Design the rear panel of a bench instrument, which closes the case round a row of sockets and carries the exhaust fan. Seen from outside, x runs from the centreline and z from the circuit board's top. The panel lies in a frame recess of 177.8 x 59.8 mm centred at z = 23.2, and is held by M3 threads at x = ±85.5, z = 3.4.

Behind it stand, by centre: a 40 mm fan with holes on a 32 mm square (-45.9, 26.5), whose screws also hold a wire finger guard on the panel's outside; a USB shell 12 x 11 (1.5, 5.5); a DE-9 socket with 4.2 mm round posts 25.0 apart (27.6, 6.3); a 2.9 mm lamp (48.6, 4.8); a power jack 12.8 across (59.9, 7.0); and a 9.5 mm push button (73.3, 6.6). The board is located from the far end and may sit 0.3 mm off. The panel must be earthed through its inner face. 300 a year.

Nothing on the board may hang on this panel, so every socket gets clearance. The USB opening is 0.4 mm larger all round, the jack hole is 13.6 mm, and the button has an 11 mm hole in which it cannot rub. The trigger opening is a D shape with 1.4 mm all round, crossed by a 32 x 5.4 mm slot so that the posts pass through as well.

A 38 mm hole opens the fan's full bore, with four 3.4 mm screw holes on the 32 mm square. The panel is 2 mm 6061-T6, laser-cut: thick enough to countersink for the screws and still leave a 0.75 mm land. Seats 0.2 mm deep, masked from the powder, let the heads bear on metal, and the bare inner face earths the panel.

The given positions leave only 1.1 mm between jack and button holes. This web is the thinnest between the openings, but it carries no load.

The part in FreeCAD (millimetres):

```python
"""Rear panel, seen from outside: y is the brief's z, and z runs outward from the inner face."""

import math

import FreeCAD as App
import Part
from FreeCAD import Vector

M3_CLEAR = 3.4
STANDOFF_H = 5
HEIGHT = 67
FLOOR_GAP = 1.3
MID_Z = FLOOR_GAP + HEIGHT / 2
PANEL_W = 177.2
PANEL_H = 59.2
PANEL_R = 3.5
PANEL_T = 2
SCREW_X, SCREW_Z, SEAT_W, SEAT_DEPTH, COUNTERSINK_D = 85.5, 15, 6, 0.2, 5.5
FOOT_H = 5
BOARD_T = 1.6
BOARD_Z = FOOT_H + STANDOFF_H
TOP_Z = BOARD_Z + BOARD_T
USB_X = 1.5
USB_W = 12
USB_H = 11
USB_GAP = 0.4
IO_X = 27.6
LAMP_X = 48.6
LAMP_H = 4.8
LAMP_HOLE = 3.5
JACK_X = 59.9
JACK_H = 7
JACK_HOLE = 13.6
BUTTON_X, BUTTON_H, BUTTON_HOLE = 73.3, 6.6, 11
DSUB = {9: (16.3, 25), 15: (24.7, 33.3)}
DSUB_H = 6.3
DSUB_SHELL_H = 7.9
DSUB_GAP = 1.4
POST_SLOT = 5.4
POST_ROOM = 7
FAN_X = -45.9
FAN_Z = 38.1
FAN_BORE = 38
FAN_PITCH = 32

CUT_Z = -1  # cutters stand out 1 mm on both sides of the panel
CUT_T = PANEL_T + 2


def round_corners(solid, radius):
    upright = [e for e in solid.Edges if e.BoundBox.ZLength > PANEL_T / 2]
    return solid.makeFillet(radius, upright)


def rounded_box(x, y, z, width, height, thickness, radius):
    box = Part.makeBox(width, height, thickness, Vector(x - width / 2, y - height / 2, z))
    return round_corners(box, radius)


def hole(x, y, d):
    return Part.makeCylinder(d / 2, CUT_T, Vector(x, y, CUT_Z))


def slot(x1, x2, y, z, width, thickness):
    """Slot along x, with its end arcs centred on x1 and x2 (x1 < x2)."""
    r = width / 2
    a, b = Vector(x1, y - r, z), Vector(x2, y - r, z)
    c, d = Vector(x2, y + r, z), Vector(x1, y + r, z)
    wire = Part.Wire([
        Part.LineSegment(a, b).toShape(),
        Part.Arc(b, Vector(x2 + r, y, z), c).toShape(),
        Part.LineSegment(c, d).toShape(),
        Part.Arc(d, Vector(x1 - r, y, z), a).toShape(),
    ])
    return Part.Face(wire).extrude(Vector(0, 0, thickness))


def d_cutter(ways, x, y, grow=0):
    slope = math.radians(80)
    half_h = DSUB_SHELL_H / 2 + grow
    middle = (DSUB[ways][0] + 1) / 2 - DSUB_SHELL_H / 2 / math.tan(slope) + grow / math.sin(slope)
    lean = half_h / math.tan(slope)
    points = [
        Vector(x - middle + lean, y - half_h, CUT_Z),
        Vector(x + middle - lean, y - half_h, CUT_Z),
        Vector(x + middle + lean, y + half_h, CUT_Z),
        Vector(x - middle - lean, y + half_h, CUT_Z),
    ]
    outline = Part.Face(Part.makePolygon(points + points[:1]))
    return round_corners(outline.extrude(Vector(0, 0, CUT_T)), 2.5 + grow)


def rear_cutouts():
    fan_y = FAN_Z - TOP_Z
    cutouts = [hole(FAN_X, fan_y, FAN_BORE)]
    for i in (-1, 1):
        for j in (-1, 1):
            cutouts.append(hole(FAN_X + i * FAN_PITCH / 2, fan_y + j * FAN_PITCH / 2, M3_CLEAR))
    cutouts.append(rounded_box(USB_X, USB_H / 2, CUT_Z, USB_W + 2 * USB_GAP, USB_H + 2 * USB_GAP, CUT_T, USB_GAP))
    cutouts.append(d_cutter(9, IO_X, DSUB_H, DSUB_GAP))
    reach = (DSUB[9][1] + POST_ROOM - POST_SLOT) / 2
    cutouts.append(slot(IO_X - reach, IO_X + reach, DSUB_H, CUT_Z, POST_SLOT, CUT_T))
    for x, height, d in ((LAMP_X, LAMP_H, LAMP_HOLE), (JACK_X, JACK_H, JACK_HOLE), (BUTTON_X, BUTTON_H, BUTTON_HOLE)):
        cutouts.append(hole(x, height, d))
    return cutouts


plate = rounded_box(0, MID_Z - TOP_Z, 0, PANEL_W, PANEL_H, PANEL_T, PANEL_R)
for cutout in rear_cutouts():
    plate = plate.cut(cutout)

screws = [(s * SCREW_X, SCREW_Z - TOP_Z) for s in (-1, 1)]
seat_z = PANEL_T - SEAT_DEPTH
for x, y in screws:
    # screw seats, open to the edge
    x1, x2 = sorted((x, 1.5 * x))
    plate = plate.cut(slot(x1, x2, y, seat_z, SEAT_W, SEAT_DEPTH + 1))
    # 90 degree countersink
    sink = Part.makeCone(COUNTERSINK_D / 2, 0, COUNTERSINK_D / 2, Vector(x, y, seat_z), Vector(0, 0, -1))
    plate = plate.cut(hole(x, y, M3_CLEAR)).cut(sink)

result = plate.removeSplitter()
Part.show(result)
```
